Between the 80 K and 20 K stages of a helium cold head, a tube holds the gas and guides the colder displacer. It must let little heat down, as the lower stage has only 15 W to give.

- Lower copper station: socket 38.6 mm across and 18 mm deep, with a 36 mm bore beyond its shoulder.
- Upper copper station: socket 38.6 mm across and 10 mm deep, with the same bore beyond.
- Shoulder to shoulder: 170.2 mm.
- Displacer: 35.6 mm across, with PTFE rings that slide 25 mm in a 36 mm bore, twice a second.
- Joints: helium-tight without elastomer; the shop has a vacuum furnace.
- Pressure: 25 bar inside, no yield at 1.5 times; 10⁻⁸ mbar outside.
- Yearly need: 300.

This wall should conduct badly, hold pressure and take braze. 304L does all three, and I turn and bore it from seamless tube.

The wall is 1 mm over most of the length. At proof pressure its hoop stress is 3.75 × 18.5 / 1 = 69 MPa, against about 170 MPa yield once the furnace has annealed it. Between 80 and 20 K it conducts about 0.33 W/mm × 116 mm² / 134 mm = 0.3 W. A 2 mm wall would roughly double that.

The ends are 38.5 mm across, which leaves 0.05 mm all round in the sockets for braze. They stay thick for 3 mm beyond each socket, so the thin wall begins clear of the joint. Small chamfers help them in.

The length of 170.2 mm lets both ends stand on their shoulders, which fixes the distance between the stations. The 36 mm bore is honed after brazing, as the furnace can move it and the rings need a smooth track.

CAD program (OpenSCAD, mm):

```openscad
// Second tube.

$fn = 96;

STATION_Z = 204.2;
BORE_2 = 36;
TUBE_2_D = 38;
TUBE_2_END = 38.5;
SEAT_12 = 10;
SEAT_2 = 44;
TUBE_2_L = STATION_Z + SEAT_12 - SEAT_2;
CHAMFER = 0.4;

// The half section as [radius, z], with its chamfers cut.
TUBE_2_WAIST = [
    [TUBE_2_END / 2, 21],
    [TUBE_2_D / 2, 22],
    [TUBE_2_D / 2, TUBE_2_L - 14],
    [TUBE_2_END / 2, TUBE_2_L - 13]
];
TUBE_2 = concat(
    [
        [BORE_2 / 2, 0],
        [TUBE_2_END / 2 - CHAMFER, 0],
        [TUBE_2_END / 2, CHAMFER]
    ],
    TUBE_2_WAIST,
    [
        [TUBE_2_END / 2, TUBE_2_L - CHAMFER],
        [TUBE_2_END / 2 - CHAMFER, TUBE_2_L],
        [BORE_2 / 2, TUBE_2_L]
    ]
);

module turned(outline) {
    rotate_extrude()
        polygon(outline);
}

turned(TUBE_2);
```
